Spray liquid comes along a drone's arm in a hose and must leave through the floor of the motor pod to a nozzle hanging below. This part is the way through.

Datum: the pod's flat underside, z = 0, on the axis of its hole.

- Pod floor: 2.5 mm thick, with a 9.3 mm hole and M3 threads 14 mm to each side of it.
- Inside the pod: a 6 x 4 mm polyurethane hose, pushed on from above and held by a clip.
- Below: a silicone sleeve, 9.6 mm bore and 18 outside, held by a clip 5 mm wide. It carries the nozzle.
- Flow: about 0.9 L/min at up to 3.5 bar.
- The nozzle strikes the crop now and then; the sleeve gives way.
- Pesticides, water and sunlight.

4,000 a year. It is fitted from below.

Two hose tails and a flange in one leak-free piece suggest a moulding, and PA6-GF30 is stiff enough for thin barbs under a clip.

The flange is 38 x 20 mm and 3 thick, with two holes for the M3 screws. A 9 mm pilot centres it in the pod's floor. The upper tail has a 5.2 mm barb for the 4 mm hose. Its tip is 3.8 mm across: at 4.2, which is 0.2 more than the hose's bore, the hose would have nothing to start on. That still leaves 0.65 mm of wall round the bore. The lower spigot is 10 mm across and 12 long, so the sleeve starts tight, and an 11.2 mm barb holds it below the clip.

The tool parts along the middle of the flange, whose faces slope 0.6 degrees for that. The bore only ever narrows on its way up, from 6 mm to 2.5, so a single pin drawn downward forms it, and the screw holes are drawn the same way. At 0.9 L/min the narrow end runs at about 3 m/s, which costs some 0.05 bar.

The model, in build123d:

```python
"""Rod head. Here z = 0 lies 26 mm above the pod's underside, which is at POD_BOTTOM."""

import math
from build123d import *

CLEAR = {3: 3.4, 4: 4.5, 5: 5.5, 6: 6.6, 8: 8.5, 12: 12.5}
POD_BOTTOM = -26
POD_WALL = 2.5
SPIGOT_D, SPIGOT_L, SPIGOT_BARB_D, BARB_L = 10, 12, 11.2, 4
HEAD_FLANGE, HEAD_SCREW, HEAD_PILOT, HEAD_BARB_TOP = (20, 38, 3), 14, 9, -12
SLEEVE_TOP = POD_BOTTOM - HEAD_FLANGE[2]


def slope(degrees):
    return math.tan(math.radians(degrees))


def outline(points, plane=Plane.XY, radius=0):
    with BuildSketch(plane) as sketch:
        with BuildLine():
            Polyline(*points, close=True)
        make_face()
        if radius:
            fillet(sketch.vertices(), radius)
    return sketch.sketch


def turned(points):
    """A solid of revolution about z from (radius, height) corners."""
    with BuildPart() as part:
        revolve(outline(points, Plane.XZ), axis=Axis.Z)
    return part.part


POD_FLOOR = POD_BOTTOM + POD_WALL
HEAD_TIP, HEAD_BARB, HEAD_NECK, HEAD_DRAFT = SLEEVE_TOP - SPIGOT_L, 5.2, 4.5, 0.6
HEAD_BORE = [(3, HEAD_TIP), (2.6, POD_BOTTOM - 1.5), (1.4, POD_FLOOR - 1), (1.25, HEAD_BARB_TOP)]


def spigot(shoulder, way):
    """The outline of a barbed spigot from its shoulder to its tip."""
    barb = shoulder + way * (SPIGOT_L - BARB_L)
    return [(SPIGOT_D / 2, shoulder), (SPIGOT_D / 2, barb), (SPIGOT_BARB_D / 2, barb), (SPIGOT_D / 2 - 0.5, shoulder + way * SPIGOT_L)]


barb, (wide, long, thick) = HEAD_BARB_TOP - BARB_L, HEAD_FLANGE
draft = wide / 2 * slope(HEAD_DRAFT)
with BuildPart() as head:
    with BuildSketch(Plane.XY.offset(POD_BOTTOM)):
        SlotOverall(long, wide, rotation=90)
    extrude(amount=-thick)
    extrude(outline([(0, SLEEVE_TOP), (wide, SLEEVE_TOP + 2 * draft), (wide, POD_BOTTOM - 2 * draft), (0, POD_BOTTOM), (-wide, POD_BOTTOM - 2 * draft), (-wide, SLEEVE_TOP + 2 * draft)], Plane.XZ),
            amount=long, both=True, mode=Mode.INTERSECT)
    # the upper tip, 3.8 across, enters the hose's 4 mm bore
    add(turned([*HEAD_BORE, (1.9, HEAD_BARB_TOP), (HEAD_BARB / 2, barb), (HEAD_NECK / 2, barb), (HEAD_NECK / 2, POD_FLOOR), (HEAD_PILOT / 2, POD_FLOOR), (HEAD_PILOT / 2, POD_BOTTOM - thick / 2),
                (SPIGOT_D / 2, POD_BOTTOM - thick / 2), *spigot(SLEEVE_TOP, -1)[1:]]))
    add(turned([(0, HEAD_BORE[0][1]), *HEAD_BORE, (0, HEAD_BARB_TOP)]), mode=Mode.SUBTRACT)
    with Locations((0, -HEAD_SCREW), (0, HEAD_SCREW)):
        Hole(CLEAR[3] / 2)

result = head.part
```
